- Closes the rear of a robot servo motor; carries bearing, brake and resolver. 6,000 a year.
- Datum: motor axis; z = 0 at the stator's rear face. Stator outline: 155 mm across flats, recessed corners.
- Stator: spigot 139.97 x 3; M8 tie screws at (69, -35) and quarter turns; 11 mm sleeve round the first, 6 deep.
- Brake: 90 mm body, face at z 52.5, pilot 51.97 x 4; four M5 on radius 39.5, diagonal; 4 mm pin at (-39.5, 0).
- Bearing: 52 mm, z 57 to 72.
- Resolver: 52.37 mm from z 80, flange at z 92; three M3 clamps, radius 33.
- Connection box: face at z 58.5; four M5 on radius 64, diagonal; 4 mm pins at ±(51.5, 34).
- Sockets: M4 at (17.4, ±52.2), (12.6, ±39). Earth: M5 at (-41, 28). Grommet: 20 mm at (-58.5, 0).
- Rating plate: film 33 x 50 mm (50 along the axis), sunk in the +Y side, middle at x 4, z 30.5. Test stamp: field 28 x 29 mm in the -X side, middle at y -16, z 31.5.
- Loads: 530 N radial, 570 N axial, 22 N m. Dust, spray.

Many bores and bosses in one shell, at 6,000 a year, make this an A380 die casting, turned from both sides. The wall is 3.5 mm at the rim and thickens with draft to about 4.2 mm at the back. The recesses for the rating plate and the test stamp are closed at their rear ends, by about 0.3 and 0.2 mm, so the die needs a slide on each of those two sides.

The stator register, brake face and bearing seat are cut from the front in one set-up, so the bearing runs true to the stator. The register is 140 mm and 3.5 mm deep, so the 3 mm spigot can't bottom. The 52 mm bore takes the brake's pilot and then the bearing. It ends at a 45 mm shoulder placed 0.03 mm short of the bearing's rear face, so the brake's pilot, through a shim, nips the outer ring.

The resolver gets its own 52.4 mm seat from the rear, a running clearance of 0.03 mm, so it can be turned to zero before clamping. The hub has a lobe for each clamp screw.

The tie screws' heads sink into open pockets with their seat at z 49.5. An 8 mm head then ends 1 mm below the back face.

CAD program (CadQuery, mm):

```python
"""Rear shield. Here z = 0 is the motor's flange face, 146 mm ahead of the stator's rear face: take 146 off for the brief's z."""

from math import cos, radians, sin, tan
import cadquery as cq

HALF = 77.5
FLAT_HALF = 40
RECESS_SLOPE = 28
CORNER_R = 8
ROOT_R = 4
ROOT = FLAT_HALF + (HALF - FLAT_HALF) * tan(radians(RECESS_SLOPE)) / (1 + tan(radians(RECESS_SLOPE)))
BISECTOR = (90 - RECESS_SLOPE) / 2  # between a flat's normal and the middle of its rounded edge
QUARTERS = (0, 90, 180, 270)
SHEET = 0.5
SHEETS = 190  # in the stator, at the nominal gauge
STACK_FRONT = 45
STACK_PLATE_T = 3  # the sheets are welded between two steel plates, which are then turned true to the bore
CORE_FRONT = STACK_FRONT + STACK_PLATE_T
CORE_LENGTH = SHEETS * SHEET
CORE_REAR = CORE_FRONT + CORE_LENGTH
STACK_REAR = CORE_REAR + STACK_PLATE_T
SHIELD_BACK = 204.5
WALL = 4
STOCK = 0.6  # on every machined face
OUTER_DRAFT = 0.7
INNER_DRAFT = 1.5
SHORT_DRAFT = 3
CAST_R, CORE_FILLET = 1.5, 0.8
LEAD_IN = 0.5
BOLT_ANGLES = (45, 135, 225, 315)
REGISTER_D = 140
REGISTER_DEPTH = 3.5
REGISTER_RIB_R, REGISTER_STOCK = 6, 1  # a rib in the root of each recess; the tie bosses give four more lands
TIE = (69, -35)
TIE_HOLE = 9
TIE_SEAT = 195.5
TIE_POCKET_R = 8.5
TIE_BOSS_R = 8
SLEEVE_D = 11
SLEEVE_L = 12
BRAKE_D = 90
SHIM = 0.5  # each shim is picked from 0.3 to 0.7, in steps of 0.025
BRAKE_BACK = 198.5
BRAKE_PILOT_L = 4
BRAKE_SCREW_R, BRAKE_SCREW_ANGLES = 39.5, (45, 135, 225, 315)
BRAKE_DOWEL_ANGLE = 180
REAR_BEARING = (25, 52, 15)  # 6205
REAR_BEARING_Z = BRAKE_BACK + BRAKE_PILOT_L + SHIM
REAR_BEARING_END = REAR_BEARING_Z + REAR_BEARING[2]
BEARING_NIP = 0.03
REAR_SHOULDER_D, REAR_SHOULDER_Z, REAR_SHOULDER_END = 45, REAR_BEARING_END - BEARING_NIP, 222
REAR_HUB_D, REAR_HUB_END = 62, 238
RESOLVER_SEAT_D = 52.4
CLAMP_R, CLAMP_ANGLES = 33, (0, 120, 240)
LOBE_R = 3.6
PLATE_X, PLATE_Z, PLATE_SIZE, PLATE_CORNER_R = 4, 176.5, (33, 50), 2  # rating plate
PLATE_FLOOR = HALF - 1
FIELD_Y, FIELD_Z, FIELD_SIZE = -16, 177.5, (28, 29)  # field for the test stamp
FIELD_FLOOR = HALF - 0.8
GROMMET, GROMMET_HOLE = (-58.5, 0), 20
EARTH = (-41, 28)
LUG_R = 64
LUG_BOSS_END = 192
DOWEL = (51.5, 34)
DOWEL_D = 4
SOCKET_TURN = 20  # both sockets' mouths point to +X, turned this far in toward the axis
SOCKET_X = -10
SOCKET_Y = 48
BRACKET_T = 2
BRACKET_SCREW = (-10.5, 7)
PITCHES = {3: 0.5, 4: 0.7, 5: 0.8, 8: 1.25}
CLEAR = {3: 3.4, 4: 4.5, 5: 5.5, 8: 9}


def polar(r, angle):
    return r * cos(radians(angle)), r * sin(radians(angle))


def turned(point, angle):
    x, y = point
    return x * cos(radians(angle)) - y * sin(radians(angle)), x * sin(radians(angle)) + y * cos(radians(angle))


def by_socket(side, x, y):
    """A place beside the upper or the lower socket: x toward its mouth, y away from the axis."""
    return turned((x, side * y), -side * SOCKET_TURN)


TIES = [turned(TIE, a) for a in QUARTERS]
TIE_ANGLES = [a - BISECTOR for a in QUARTERS]  # the way that each pocket opens
SLEEVE = TIES[0]
LUGS = [polar(LUG_R, a) for a in BOLT_ANGLES]
DOWELS = [turned(DOWEL, a) for a in (0, 180)]
CLAMPS = [polar(CLAMP_R, a) for a in CLAMP_ANGLES]
BRAKE_SCREWS = [polar(BRAKE_SCREW_R, a) for a in BRAKE_SCREW_ANGLES]
BRAKE_DOWEL = polar(BRAKE_SCREW_R, BRAKE_DOWEL_ANGLE)
BRACKET_SCREWS = [by_socket(side, SOCKET_X - BRACKET_T - BRACKET_SCREW[0], SOCKET_Y + way * BRACKET_SCREW[1]) for side in (1, -1) for way in (1, -1)]
BODY_CORNERS = [turned(p, a) for a in QUARTERS for p in ((HALF, -FLAT_HALF), (HALF, FLAT_HALF), (ROOT, ROOT))]


def round_off(face, radius):
    """The outline of the face with every sharp corner rounded."""
    wire = face.Faces()[0].outerWire()
    sharp = []
    for v in wire.Vertices():
        a, b = (e.tangentAt(0 if (e.startPoint() - v.Center()).Length < 1e-4 else 1) for e in wire.Edges() if e.distance(v) < 1e-4)
        if a.cross(b).Length > 0.02:
            sharp.append(v)
    return wire.fillet2D(radius, sharp)


def body_section():
    body = cq.Wire.makePolygon([cq.Vector(x, y, 0) for x, y in BODY_CORNERS], close=True)
    body = body.fillet2D(ROOT_R, [v for v in body.Vertices() if abs(abs(v.X) - abs(v.Y)) < 1])
    return body.fillet2D(CORNER_R, [v for v in body.Vertices() if max(abs(v.X), abs(v.Y)) > HALF - 0.1])


def notch(centre, radius, angle, flare=0, z=0, way=1):
    """A round that runs outward at that angle, and widens by the flare on each side; it is drawn at z, to be extruded that way."""
    x, y = -radius * sin(radians(flare)), radius * cos(radians(flare))
    dx, dy = polar(25, flare)
    plane = cq.Plane(origin=(*centre, z), xDir=(*polar(1, angle), 0), normal=(0, 0, way))
    return (
        cq.Workplane(plane)
        .moveTo(x, y)
        .threePointArc((-radius, 0), (x, -y))
        .lineTo(x + dx, -y - dy)
        .lineTo(x + dx, y + dy)
        .close()
    )


def shield_room():
    """The room at a shield's rim, with the lands that its register is turned in."""
    reach = REGISTER_D / 2 - REGISTER_STOCK + REGISTER_RIB_R
    lands = [notch(tie, TIE_BOSS_R, angle, BISECTOR) for tie, angle in zip(TIES, TIE_ANGLES)]
    lands += [notch(polar(reach, a), REGISTER_RIB_R, a) for a in BOLT_ANGLES]
    room = cq.Face.makeFromWires(body_section().offset2D(-(WALL - 0.5), "arc")[0])
    return round_off(room.cut(*[cq.Face.makeFromWires(land.val()) for land in lands]), 2)


def drafted(wire, z0, z1, angle):
    """The outline at z0, drawn up to z1 and narrowing by the draft."""
    return cq.Workplane("XY").add(wire.moved(cq.Location(cq.Vector(0, 0, z0)))).toPending().extrude(z1 - z0, taper=angle)


def revolved(*points):
    """A solid of revolution about Z, from (diameter, z) corners."""
    return cq.Workplane("XZ").polyline([(d / 2, z) for d, z in points]).close().revolve(360, (0, 0, 0), (0, 1, 0))


def pin(d, z0, z1, angle=INNER_DRAFT):
    """A drafted round, d across at z0."""
    return revolved((0, z0), (d, z0), (d - 2 * abs(z1 - z0) * tan(radians(angle)), z1), (0, z1))


def core_pin(d, z0, z1, angle=INNER_DRAFT):
    """A pin whose end at z1 is rounded, so that it leaves a fillet in the casting."""
    return pin(d, z0, z1, angle).faces(">Z" if z1 > z0 else "<Z").edges().fillet(CORE_FILLET)


def placed(tool, points):
    return cq.Workplane("XY").pushPoints(points).eachpoint(lambda loc: tool.val().moved(loc))


def holes(points, d, z0, z1):
    return cq.Workplane("XY", origin=(0, 0, z0)).pushPoints(points).circle(d / 2).extrude(z1 - z0)


def tapped(d, z0, tap_depth, drill_depth):
    """A blind tapped hole that runs down from z0, with the point of a 140 degree drill."""
    drill = d - PITCHES[d]
    point = drill / 2 / tan(radians(70))
    return revolved((0, z0), (d, z0), (d, z0 - tap_depth), (drill, z0 - tap_depth), (drill, z0 - drill_depth), (0, z0 - drill_depth - point))


def hub_section(margin, radius):
    """The rear hub, with a lobe for each resolver clamp."""
    hub = cq.Face.makeFromWires(cq.Workplane("XY").circle(REAR_HUB_D / 2 + margin).val())
    lobes = cq.Workplane("XY").pushPoints(CLAMPS).circle(LOBE_R + margin).vals()
    return round_off(hub.fuse(*[cq.Face.makeFromWires(lobe) for lobe in lobes]).clean(), radius)


BORE_PARTING = REAR_SHOULDER_END + STOCK  # where the two halves of the die meet in the bore


def rear_shield_room():
    """All that is cored from the front."""
    rim, floor = STACK_REAR - STOCK, BRAKE_BACK - STOCK
    room = drafted(shield_room(), rim, floor, INNER_DRAFT).faces(">Z").edges().fillet(CORE_FILLET)
    for tie, angle in zip(TIES, TIE_ANGLES):
        room = room.cut(notch(tie, TIE_POCKET_R + WALL - 0.5, angle, BISECTOR, floor, -1).extrude(floor - (TIE_SEAT - WALL - 1), taper=SHORT_DRAFT))
    for lug, angle in zip(LUGS, BOLT_ANGLES):
        room = room.cut(notch(lug, 5.5, angle, 0, floor, -1).extrude(floor - LUG_BOSS_END, taper=SHORT_DRAFT))
    return (
        room.union(core_pin(REAR_BEARING[1] - STOCK, floor, REAR_SHOULDER_Z - STOCK))
        .union(pin(REAR_SHOULDER_D - STOCK, REAR_SHOULDER_Z - STOCK, BORE_PARTING, SHORT_DRAFT))
        .union(placed(core_pin(4.5, floor, floor + 14), [polar(REAR_HUB_D / 2, a) for a in CLAMP_ANGLES]))
        .union(placed(pin(TIE_HOLE - 0.4, rim, TIE_SEAT, 1), TIES))
    )


def rear_shield_casting():
    rim, back, floor = STACK_REAR - STOCK, SHIELD_BACK + STOCK, BRAKE_BACK - STOCK
    casting = drafted(body_section(), rim, back, OUTER_DRAFT)
    # Pockets for the heads of the tie screws
    for tie, angle in zip(TIES, TIE_ANGLES):
        pocket = notch(tie, TIE_POCKET_R + 0.3, angle, BISECTOR, back, -1).extrude(back - TIE_SEAT, taper=SHORT_DRAFT)
        casting = casting.cut(pocket.faces("<Z").edges().fillet(CORE_FILLET))
    # Hub for the bearing and the resolver
    casting = casting.union(drafted(hub_section(0.5, CAST_R), back, REAR_HUB_END + STOCK, 1))
    foot = cq.selectors.BoxSelector((-40, -40, back - 0.1), (40, 40, back + 0.1), boundingbox=True)
    casting = casting.edges(foot).fillet(CORE_FILLET)
    casting = casting.cut(rear_shield_room())
    # Bore and holes that are cored from the rear
    casting = (
        casting.cut(core_pin(RESOLVER_SEAT_D - STOCK, REAR_HUB_END + STOCK, BORE_PARTING))
        .cut(placed(pin(3.8, back, LUG_BOSS_END), LUGS))
        .cut(placed(pin(GROMMET_HOLE + 0.3, back, floor, SHORT_DRAFT), [GROMMET]))
    )
    # Recesses in two sides, each formed by a slide
    plate_recess = (
        cq.Workplane("XY", origin=(PLATE_X, PLATE_FLOOR + 1, PLATE_Z))
        .box(PLATE_SIZE[0] + 1, 2, PLATE_SIZE[1] + 1)
        .edges("|Y")
        .fillet(PLATE_CORNER_R + 0.5)
    )
    stamp_field = (
        cq.Workplane("XY", origin=(-FIELD_FLOOR - 1, FIELD_Y, FIELD_Z))
        .box(2, *FIELD_SIZE)
        .edges("|X")
        .fillet(3)
    )
    return casting.cut(plate_recess).cut(stamp_field)


def hub_foot():
    """What the facing of the back leaves standing round the hub."""
    return hub_section(1.5, 5.5)


def rear_shield_bore():
    """The turned bore from the front, as (diameter, z): brake face, seat of pilot and bearing, shoulder, seat of the resolver."""
    seat = REAR_BEARING[1]
    return [(BRAKE_D + 2, BRAKE_BACK), (seat + 2 * LEAD_IN, BRAKE_BACK), (seat, BRAKE_BACK + LEAD_IN), (seat, REAR_SHOULDER_Z), (REAR_SHOULDER_D, REAR_SHOULDER_Z),
            (REAR_SHOULDER_D, REAR_SHOULDER_END), (RESOLVER_SEAT_D, REAR_SHOULDER_END), (RESOLVER_SEAT_D, REAR_HUB_END - LEAD_IN), (RESOLVER_SEAT_D + 2 * LEAD_IN, REAR_HUB_END)]


shield = rear_shield_casting()
# Stack face, register, back face and the hub's end
shield = shield.intersect(
    cq.Workplane("XY", origin=(0, 0, STACK_REAR)).box(4 * HALF, 4 * HALF, REAR_HUB_END - STACK_REAR, centered=(True, True, False))
)
shield = shield.cut(
    revolved(
        (0, STACK_REAR),
        (REGISTER_D + 2 * LEAD_IN, STACK_REAR),
        (REGISTER_D, STACK_REAR + LEAD_IN),
        (REGISTER_D, STACK_REAR + REGISTER_DEPTH),
        (0, STACK_REAR + REGISTER_DEPTH),
    )
)
facing = cq.Workplane("XY", origin=(0, 0, SHIELD_BACK)).circle(2 * HALF).extrude(STOCK)
shield = shield.cut(facing.cut(drafted(hub_foot(), SHIELD_BACK, SHIELD_BACK + STOCK, 0)))
# Brake face and bore
shield = shield.cut(revolved((0, BRAKE_BACK - 1), (BRAKE_D + 2, BRAKE_BACK - 1), *rear_shield_bore(), (0, REAR_HUB_END)))
# Tie holes and sleeve seat
shield = shield.cut(holes(TIES, TIE_HOLE, STACK_REAR, TIE_SEAT))
sleeve_seat = revolved(
    (0, STACK_REAR),
    (SLEEVE_D + 2 * 0.3, STACK_REAR),
    (SLEEVE_D, STACK_REAR + 0.3),
    (SLEEVE_D, STACK_REAR + SLEEVE_L / 2),
    (0, STACK_REAR + SLEEVE_L / 2),
)
shield = shield.cut(placed(sleeve_seat, [SLEEVE]))
# Holes in the back wall
for centres, d in (([*LUGS, EARTH], 5), ([*DOWELS, BRAKE_DOWEL], DOWEL_D), (BRAKE_SCREWS, CLEAR[5]), (BRACKET_SCREWS, 4)):
    shield = shield.cut(holes(centres, d, LUG_BOSS_END, SHIELD_BACK + STOCK))
shield = shield.cut(placed(tapped(3, REAR_HUB_END, 8, 10), CLAMPS))

result = shield
```
